- Job: store 12 m of 2.5 mm power cable on a motorised reel. 2,000 a year.
- Datum: the shaft's axis, and a plane 6.1 mm inside one bearing's face as z = 0, with z running toward the coil.
- Shaft: 7.99 mm, turned by the drum through a 2 mm cross pin, 12 mm long, at z = -3.
- A gear with its own 90 mm flange closes the coil at z = 24. It has three 3.3 mm screw holes at 15.6 mm radius, the first at 0 degrees, for 2.9 x 9.5 mm tapping screws through its 2 mm flange.
- The cable's inner end comes inside at 180 degrees, z = 11, and is held there by a crimped stop, 8 mm across and 5 mm long. Its wires enter the shaft between z = 10 and 20.
- Room: 46.5 mm radius; a bearing's face lies at z = -6.1.
- Torque from the gear: 0.1 N m, peak 0.25 N m.
- The live cable may reach 110 °C.

Heat rules out ordinary ABS, so the drum is glass-filled nylon, injection moulded in one piece with its flange.

The coil is 22 mm wide. A 40 mm barrel takes eight turns a layer, and eight layers hold 12.06 m at 80 mm diameter. A 90 mm flange stands 5 mm above that and clears the 46.5 mm radius by 1.5 mm.

The barrel is about 2 mm thick and tapers for release. A slot, 3.8 mm wide at its open end by the gear, lets the cable drop in sideways while the 8 mm stop bears on the wall behind. The live cable bends over one of the slot's long edges onto the barrel, and a sharp edge there can cut its insulation. On the barrel's outside both long edges therefore have a 1.5 mm radius, about all that the 1.8 mm wall at the gear's end has room for. Three bosses take the gear's screws and are cored from the flange side to avoid thick plastic.

The 13 mm hub ends at z = 7, which leaves the shaft open for the wires. At 0.25 N m the gear's three screws carry 0.25 / (3 x 0.0156) = 5.3 N each. The cross pin only turns the shaft, against little more than friction. Its hole is drilled after moulding.

The part in CadQuery (millimetres):

```python
"""Drum."""

import math
import cadquery as cq

DRAFT = 0.6
ROOT_R = 0.6
BOSS_D = 6.2
PILOT = 2.3
FLANGE_D = 90
FLANGE_T = 2
BARREL_D = 40
BARREL_L = 22
HUB_D = 13
DRUM_PIN_Z = -3
DRUM_SCREW_R = 15.6


def slope(rise, angle=DRAFT):
    return rise * math.tan(math.radians(angle))


top = FLANGE_T + BARREL_L
from_top = cq.Plane(origin=(0, 0, top), xDir=(1, 0, 0), normal=(0, 0, -1))

# hub, flange and barrel
part = (
    cq.Workplane("XZ")
    .moveTo(4.05, -5.5)
    .lineTo(HUB_D / 2 - 0.1, -5.5)
    .lineTo(HUB_D / 2, 0)
    .lineTo(FLANGE_D / 2, 0)
    .lineTo(FLANGE_D / 2, FLANGE_T - 1)
    .tangentArcPoint((FLANGE_D / 2 - 1, FLANGE_T), relative=False)
    .lineTo(BARREL_D / 2, FLANGE_T)
    .lineTo(BARREL_D / 2 - slope(BARREL_L), top)
    .lineTo(BARREL_D / 2 - 2, top)
    .lineTo(BARREL_D / 2 - 2 - slope(BARREL_L), FLANGE_T)
    .lineTo(HUB_D / 2, FLANGE_T)
    .lineTo(HUB_D / 2 - 0.1, 7)
    .lineTo(4.05, 7)
    .close()
    .revolve(360, (0, 0), (0, 1))
)

# screw bosses, blended into the barrel and the flange
bosses = (
    cq.Workplane("XY", origin=(0, 0, FLANGE_T))
    .polarArray(DRUM_SCREW_R, 0, 360, 3)
    .circle(BOSS_D / 2)
    .extrude(BARREL_L, taper=DRAFT)
)
part = part.union(bosses)
part = (
    part.edges()
    .filter(lambda e: e.geomType() != "LINE" and e.BoundingBox().zlen > BARREL_L - 1)
    .fillet(ROOT_R)
)
part = part.edges(
    cq.selectors.BoxSelector(
        (-BARREL_D / 2 - 1, -BARREL_D / 2 - 1, -0.5),
        (BARREL_D / 2 + 1, BARREL_D / 2 + 1, FLANGE_T + 0.5),
        boundingbox=True,
    )
).fillet(1)

# screw holes
pilots = (
    cq.Workplane(from_top)
    .polarArray(DRUM_SCREW_R, 0, 360, 3)
    .circle(PILOT / 2)
    .extrude(9, taper=DRAFT)
)
cores = (
    cq.Workplane("XY")
    .polarArray(DRUM_SCREW_R, 0, 360, 3)
    .circle(3.4 / 2)
    .extrude(top - 11, taper=1)
)
part = part.cut(pilots).cut(cores)

# with a ring 0.02 clear of the barrel, which rounds the slot's outer edges for the cable
ring = (
    cq.Workplane("XZ")
    .moveTo(BARREL_D / 2 + 0.02 - slope(6 - FLANGE_T), 6)
    .lineTo(BARREL_D / 2 + 2, 6)
    .lineTo(BARREL_D / 2 + 2, top)
    .lineTo(BARREL_D / 2 + 0.02 - slope(BARREL_L), top)
    .close()
    .revolve(360, (0, 0), (0, 1))
)
slot = (
    cq.Workplane(from_top)
    .moveTo(1.5 - BARREL_D / 2, 0)
    .rect(5, 2 * 1.9)
    .extrude(top - 6, taper=2)
)
slot = (
    ring.union(slot)
    .edges(
        cq.selectors.BoxSelector(
            (-BARREL_D / 2 - 0.8, -3, 5),
            (-BARREL_D / 2 + 2, 3, top + 1),
            boundingbox=True,
        )
    )
    .fillet(1.5)
)
part = part.cut(slot)

# pin hole across the hub
pin = (
    cq.Workplane("YZ", origin=(0, 0, DRUM_PIN_Z))
    .circle(2 / 2)
    .extrude(HUB_D, both=True)
)
part = part.cut(pin)

result = part
```
